A robot's torso has to be bolted to the output of its waist reducer, but a straight driver from above reaches only a few places. Take the output face as zero and minus y as forward. The output is 120 mm across, with eight M8 threads on 98, the first at 22.5°, a 5 mm dowel at (0, 49), and a 69 mm tube flange 4 high in the middle. The fixed reducer body, 150 across, ends at -6. The torso's web lies at +11: pilot bore 116, dowel hole of 5 at (85, 0), and 9 mm holes at (±11, -87.5), (±31, -87.5), (±22, 63) and (±46, 63); below it, 218 mm is free. Five cable posts stand on M3 pairs, 8 apart, 48 from the axis at 0°, 180°, -45°, -90° and -135°; the pairs at -45° and -135° lie across the radius, the others along it. It carries 600 N m of torque and 1,000 N m of tilt. Yearly need: 300.

The two screw patterns don't match, so a plate between them carries both. The torso's M8 threads lie outside the output and have only the plate's thickness to hold in. I use C45, where 14 mm is ample for M8, and turn it, as both pilots are round.

The disc is 202 mm across. A recess underneath, 120 mm wide and 3 deep, centres it on the output, and its rim stays 3 mm above the fixed body. A pilot of 115.9 mm, 3 high, centres the torso. A 71 mm hole clears the tube's flange.

Eight 9 mm holes take the screws into the output. In tilt each sees up to 2 × 1,000 / (8 × 0.049) = 5.1 kN. The output's dowel enters a slot that points at the axis, so it sets the angle without fighting the recess. The post threads lie between the screw heads.

The part in FreeCAD (millimetres):

```python
"""Waist flange. The output's face, the brief's zero, lies at z = 962 here."""

import math
import FreeCAD as App
import Part
from FreeCAD import Vector

PITCH = {2.5: 0.45, 3: 0.5, 4: 0.7, 5: 0.8, 6: 1, 8: 1.25, 10: 1.5, 16: 2}
CLEAR = {2.5: 2.9, 3: 3.4, 4: 4.5, 5: 5.5, 6: 6.6, 8: 9, 16: 18}
PILOT_SLIP = 0.1
LEAD = 0.5  # lead-in chamfer
PIN_L, PIN_FIT = 10, 0.02  # dowel pins (ISO 2338) set the angle; one half is tight by so much, the other free
PIN_TRAVEL = 1  # the free half of the output's pin lies in a slot that points at the axis, and is longer than wide by so much
BRACKET_M = 3
WAIST_Z = 892


def mirrored(*places):
    return tuple(sorted({(i * u, j * v) for u, v in places for i in (1, -1) for j in (1, -1)}))


CASE_FLANGE_T = 12
WAIST_PIN_D = 5
REDUCER_L = 58
CARRIER_D = 120
CARRIER_PCD = 98
CARRIER_M = 8
CARRIER_SCREWS = 8
WAIST_FLANGE_D, WAIST_FLANGE_T, WAIST_PILOT_D, WAIST_PILOT_L, WAIST_WAY_D = 202, 14, 116, 3, 71
TORSO_HOLES = [(side * x, y) for x, y in ((11, -87.5), (31, -87.5), (22, 63), (46, 63)) for side in (1, -1)]
POST_SCREWS = mirrored((4, 0))
REDUCER_Z = WAIST_Z + CASE_FLANGE_T
CARRIER_Z = REDUCER_Z + REDUCER_L
WAIST_FLANGE_Z = CARRIER_Z + WAIST_FLANGE_T
TORSO_Z = WAIST_FLANGE_Z - WAIST_PILOT_L


def circle_of(pcd, count, start=0.0):
    """Places (x, y), evenly spaced on a pitch circle."""
    return [(pcd / 2 * math.cos(t), pcd / 2 * math.sin(t)) for t in (math.radians(start + 360 * i / count) for i in range(count))]


def on(placement, places):
    return [placement.multVec(Vector(u, v, 0)) for u, v in places]


def broken(corners):
    """The corners (r, z) of a closed profile; one with a third number is cut back by so much."""
    points = []
    for before, corner, after in zip(corners[-1:] + corners[:-1], corners, corners[1:] + corners[:1]):
        r, z, *size = corner
        for other in (before, after) if size else ():
            share = size[0] / math.dist((r, z), other[:2])
            points.append((r + (other[0] - r) * share, z + (other[1] - z) * share))
        if not size:
            points.append((r, z))
    return points


def half_section(corners):
    points = [Vector(r, 0, z) for r, z in broken(corners)]
    return Part.Face(Part.makePolygon(points + points[:1]))


def drilled(places, diameter, depth):
    """Holes that run down from these places."""
    return [Part.makeCylinder(diameter / 2, depth, place - Vector(0, 0, depth)) for place in places]


def pin_slot(place, diameter, depth):
    """A slot for a dowel's free half, along y, that runs up from its place."""
    r, h = (diameter + PIN_FIT) / 2, PIN_TRAVEL / 2
    a, b = place + Vector(r, -h, 0), place + Vector(r, h, 0)
    c, d = place + Vector(-r, h, 0), place + Vector(-r, -h, 0)
    slot = Part.Wire([
        Part.LineSegment(a, b).toShape(),
        Part.Arc(b, place + Vector(0, h + r, 0), c).toShape(),
        Part.LineSegment(c, d).toShape(),
        Part.Arc(d, place + Vector(0, -h - r, 0), a).toShape(),
    ])
    return Part.Face(slot).extrude(Vector(0, 0, depth))


def thread_depth(m):
    return 2 * m + 1.5


def tap_drill_depth(m):
    return thread_depth(m) + 2.5 * PITCH[m]


def tapped(places, m):
    """Blind threads, each with its tap drill's hole beyond."""
    return drilled(places, m - PITCH[m], tap_drill_depth(m)) + drilled(places, m, thread_depth(m))


def dowelled(places, diameter):
    """Blind reamed holes for dowel pins, each with its drill's hole beyond."""
    return drilled(places, diameter - 0.2, PIN_L / 2 + 1.2) + drilled(places, diameter - PIN_FIT, PIN_L / 2 + 0.2)


def post(angle, turn):
    axis = Vector(0, 0, 1)
    return App.Placement(App.Rotation(axis, angle).multVec(Vector(48, 0, WAIST_FLANGE_Z)), App.Rotation(axis, angle + turn))


CARRIER_HOLES = circle_of(CARRIER_PCD, CARRIER_SCREWS, 180 / CARRIER_SCREWS)
CARRIER_PIN, TORSO_PIN = Vector(0, CARRIER_PCD / 2, CARRIER_Z), Vector(85, 0, TORSO_Z)
FLANGE_POSTS = {name: post(angle, turn)
                for name, angle, turn in (("left torso", 0, 0), ("right torso", 180, 0), ("waist torso", -90, 0), ("left neck", -45, 90), ("right neck", -135, 90))}


def post_holes(posts):
    return [seat for place in posts.values() for seat in on(place, POST_SCREWS)]


def waist_flange_profile():
    rim, pilot, way, under = WAIST_FLANGE_D / 2, (WAIST_PILOT_D - PILOT_SLIP) / 2, WAIST_WAY_D / 2, CARRIER_Z - WAIST_PILOT_L
    return [(rim, under, 1), (rim, TORSO_Z, 1), (pilot, TORSO_Z), (pilot, WAIST_FLANGE_Z, LEAD), (way, WAIST_FLANGE_Z, 1), (way, CARRIER_Z, LEAD),
            (CARRIER_D / 2, CARRIER_Z), (CARRIER_D / 2, under, LEAD)]


flange = half_section(waist_flange_profile()).revolve(Vector(0, 0, 0), Vector(0, 0, 1), 360)

holes = drilled([Vector(x, y, WAIST_FLANGE_Z) for x, y in CARRIER_HOLES], CLEAR[CARRIER_M], WAIST_FLANGE_T)
holes += drilled([Vector(x, y, TORSO_Z) for x, y in TORSO_HOLES], CARRIER_M, WAIST_FLANGE_T)
holes.append(pin_slot(CARRIER_PIN, WAIST_PIN_D, WAIST_FLANGE_T))
holes += dowelled([TORSO_PIN], WAIST_PIN_D)
holes += tapped(post_holes(FLANGE_POSTS), BRACKET_M)
for hole in holes:
    flange = flange.cut(hole)

result = flange
Part.show(result)
```
